A last limit switch inside a testing machine's column stops the crosshead 1 mm above its normal stroke. This part holds the switch on the column's rear wall and lets the fitter set that millimetre.

- The switch has an upright body with an M12 x 1 thread, 45 mm long, and two nuts 17 mm across flats and 4 mm thick. Its axis is 14 mm in front of the wall.
- The wall has two M5 threads, 18 mm to each side of the switch's axis and 49 mm above the body's lower end.
- Height adjustment: at least 2 mm up and down, with a key from the front.
- Room: guide blocks pass on both sides, 60 mm apart. The ball nut is lowered past, turned so that its flat side is 31 mm in front of the wall.
- The only load is the plunger's light spring; its travel is never used up.
- Some dust; no water.
- One per machine, 200 a year.

The switch weighs little and is pushed lightly, so a strip of 2 mm S235 with one fold will hold it. It is laser-cut, 50 mm wide, which leaves 5 mm to the guide blocks on each side.

The shelf is 24 mm deep with a 12.3 mm hole, and the switch is clamped there between its two nuts. From the hole's centre to the start of the bend are 10 mm. The nut's corners reach 9.8 mm, so it still lies flat.

The leg stands upward, 36 mm high, against the wall. Its two upright slots let the bracket move 3 mm up or down from the middle. The trip point is therefore set by sliding the whole bracket, without loosening the switch in its nuts.

The slots are 36 mm apart and 24 mm above the shelf's underside. There the key reaches the screws on either side of the switch's body.

The part in CadQuery (millimetres):

```python
"""Final bracket. z = 0 is the shelf's underside, 25 mm above the lower end of the switch's body."""

import cadquery as cq

SIDES = (-1, 1)
CLEAR = {3: 3.4, 4: 4.5, 5: 5.5, 6: 6.6, 8: 9, 10: 11, 12: 13}
SPINE_D = 100
SPINE_WALL = 6
SPINE_Y = 21
SPINE_BACK = SPINE_Y + SPINE_D - SPINE_WALL
FINAL_D = 12
FINAL_Y = 101
SHELF_W, SHELF_D, SHELF_H, SHELF_T, SHELF_SET = 50, 24, 36, 2, 6  # the switch's bracket, whose slots set the trip
FINAL_SCREWS = [(s * 18, 24) for s in SIDES]

# the leg lies on the column's rear wall, at y = 0
result = (
    cq.Workplane("YZ")
    .polyline([
        (-SHELF_D, 0),
        (0, 0),
        (0, SHELF_H),
        (-SHELF_T, SHELF_H),
        (-SHELF_T, SHELF_T),
        (-SHELF_D, SHELF_T),
    ])
    .close()
    .extrude(SHELF_W / 2, both=True)
)

# the bend has an inside radius of SHELF_T
result = (
    result.edges("|X")
    .edges(cq.selectors.NearestToPointSelector((0, 0, 0)))
    .fillet(2 * SHELF_T)
)
result = (
    result.edges("|X")
    .edges(cq.selectors.NearestToPointSelector((0, -SHELF_T, SHELF_T)))
    .fillet(SHELF_T)
)

plunger_hole = (
    cq.Workplane("XY", origin=(0, FINAL_Y - SPINE_BACK, 0))
    .circle((FINAL_D + 0.3) / 2)
    .extrude(SHELF_T)
)
slots = (
    cq.Workplane("XZ")
    .pushPoints(FINAL_SCREWS)
    .slot2D(SHELF_SET + CLEAR[5], CLEAR[5], 90)
    .extrude(SHELF_T)
)
result = result.cut(plunger_hole).cut(slots)
```
